Design the suction mouth of a small floor robot. Datum: mouth centre at floor level, y to the rear, z up.

It fits from below against a cover whose underside is at z 11, through an opening of 84.4 × 22.2 with 5 mm corners and a 0.8 mm chamfer round its lower edge, onto bosses for 2.9 mm screws at x ±48. Above, it passes a 58 × 22 opening in a plate from z 20 to 23 and feeds the bin's inlet, 42 × 12 at z 23, through a foam seal 3 mm thick when free. A rubber wiper, 88 long, is clamped between mouth and cover at y 14.5; it is a tee with a 4 × 1 head and a 1.1 stem.

Side brushes throw dirt in to 33 mm from the centreline. The robot drives toward −y over 15 mm sills. A battery door starts at y −25. Suction is 1.5 kPa. 100,000 a year.

I mould it in ABS as one funnel with a flange. The opening is 80 × 18, so each end lies 7 mm outside the point where the brushes let go of the dirt. The funnel narrows to 42 × 12, and the air runs almost three times faster there, which lifts the dirt into the bin.

The top ends at z 20.9. That leaves 2.1 for the 3 mm foam, squeezed by 30%. The skirt reaches down to z 4, close enough to draw along the floor.

That low front edge would catch on a sill, so four thin ramps run under it from the front at about 27° and end at z 3.7. The flange is 2 mm thick and takes both screws. A slot with a shallow step in it holds the wiper's head, so the wiper needs no glue.

CAD program (build123d, mm):

```python
"""Mouth."""

from build123d import *

THIN = 1.8
DRAFT = 1
RIB_DRAFT = 0.6
BIG_CLEAR = 3.2
SIDES = (1, -1)  # left, right
BELLY_Z = 11
MOUTH_Y, MOUTH_L, MOUTH_W, MOUTH_TOP, MOUTH_SCREW = -18, 80, 18, 20.9, 48
THROAT_L, THROAT_W, LIP_Y, LIP_L = 42, 12, -3.5, 88


def both(*points):
    return [(side * x, y) for x, y in points for side in SIDES]


def rect(x0, x1, y0, y1, r=0):
    with BuildSketch() as outline:
        with Locations(((x0 + x1) / 2, (y0 + y1) / 2)):
            RectangleRounded(abs(x1 - x0), abs(y1 - y0), r) if r else Rectangle(abs(x1 - x0), abs(y1 - y0))
    return outline.sketch


def oblong(length, width, r=0, x=0, y=0):
    return rect(x - length / 2, x + length / 2, y - width / 2, y + width / 2, r)


def discs(points, d):
    with BuildSketch() as outline:
        with Locations(*points):
            Circle(d / 2)
    return outline.sketch


def poly(points, r=0):
    turning = sum(a[0] * b[1] - a[1] * b[0] for a, b in zip(points, [*points[1:], points[0]]))
    with BuildSketch() as outline:
        Polygon(*(points if turning > 0 else points[::-1]), align=None)
        if r:
            fillet(outline.vertices(), r)
    return outline.sketch


def drafted(outline, z0, z1, angle=DRAFT):
    """Solids that have this outline at z0 and narrow toward z1."""
    solids = []
    for face in [f for part in (outline if isinstance(outline, list) else [outline]) for f in part.faces()]:
        solid = Solid.extrude(face.moved(Location((0, 0, z0))), Vector(0, 0, z1 - z0))
        if angle:
            solid = solid.draft([f for f in solid.faces() if abs(f.normal_at().Z) < 0.5], Plane((0, 0, z0), z_dir=(0, 0, z1 - z0)), angle)
        solids.append(solid)
    return solids


def roots(part, z):
    """The edges at which walls stand on the faces at this height."""
    walls = [face for face in part.faces() if abs(face.normal_at().Z) < 0.5]
    floors = part.faces().filter_by(Axis.Z).filter_by_position(Axis.Z, z - 0.01, z + 0.01)
    return [edge for floor in floors for wall in walls if (wall.center().Z - z) * floor.normal_at().Z > 0 for edge in set(wall.edges()) & set(floor.edges())]


def pad(outline, z0, z1, angle=0):
    add(drafted(outline, z0, z1, angle))


def pocket(outline, z0, z1, angle=0):
    add(drafted(outline, z0, z1, angle), mode=Mode.SUBTRACT)


def hole(points, d, mouth, end, angle=0):
    """Round holes, d across at their end."""
    pocket(discs(points, d), end, mouth, -angle)


def across(profile, x0, x1):
    """A profile of y and z, drawn along x."""
    face = Plane.YZ.offset(x0) * (poly(profile) if isinstance(profile, list) else profile).face()
    return Solid.extrude(face, Vector(x1 - x0, 0, 0))


def fin(profile, x, thickness):
    """A rib with a profile of y and z, which thins downward."""
    ys, zs = zip(*profile)
    return across(profile, x - thickness, x + thickness) & drafted(rect(x - thickness / 2, x + thickness / 2, min(ys) - 1, max(ys) + 1), max(zs), min(zs) - 1, RIB_DRAFT)[0]


z, screws = BELLY_Z - 2, both((MOUTH_SCREW, 0))
section = lambda length, width, r, height: Pos(0, 0, height) * oblong(length, width, r).face()
with BuildPart() as mouth:
    pad(rect(-MOUTH_SCREW - 5, MOUTH_SCREW + 5, -MOUTH_W / 2 - 5, LIP_Y - MOUTH_Y + 4.5, 4), z, BELLY_Z)
    pad(oblong(MOUTH_L + 3.8, MOUTH_W + 3.8, 4.9), z, 4, DRAFT)
    loft([section(MOUTH_L + 3.8, MOUTH_W + 3.8, 4.9, BELLY_Z), section(THROAT_L + 12, MOUTH_W + 3, 4.9, MOUTH_TOP)], ruled=True)
    fillet(roots(mouth.part, z), 1)
    fillet(mouth.faces().filter_by(Axis.Z).filter_by_position(Axis.Z, BELLY_Z - 0.01, BELLY_Z + 0.01)[0].inner_wires()[0].edges(), 0.8)
    y = -MOUTH_W / 2  # ramps run under the front wall, and ride over a step
    ramp = [(y - 15, BELLY_Z), (y - 15, BELLY_Z - 0.8), (y - 2, 3.7), (y - 0.3, 3.7), (y - 0.3, BELLY_Z)]
    add([fin(ramp, x, THIN) for x in (-35, -12, 12, 35)])
    pocket(oblong(MOUTH_L, MOUTH_W, 3), z + 0.6, 4, -DRAFT)
    loft([section(MOUTH_L, MOUTH_W, 3, z + 0.6), section(THROAT_L + 9, MOUTH_W - 0.6, 3, MOUTH_TOP - THIN)], ruled=True, mode=Mode.SUBTRACT)
    pocket(oblong(THROAT_L, THROAT_W, 3), MOUTH_TOP - THIN, MOUTH_TOP)
    pocket(oblong(LIP_L + 0.3, 1.3, 0, y=LIP_Y - MOUTH_Y), z, BELLY_Z)
    pocket(oblong(LIP_L + 0.3, 4.3, 0, y=LIP_Y - MOUTH_Y), BELLY_Z - 1, BELLY_Z)
    hole(screws, BIG_CLEAR, z, BELLY_Z)

result = mouth.part
```
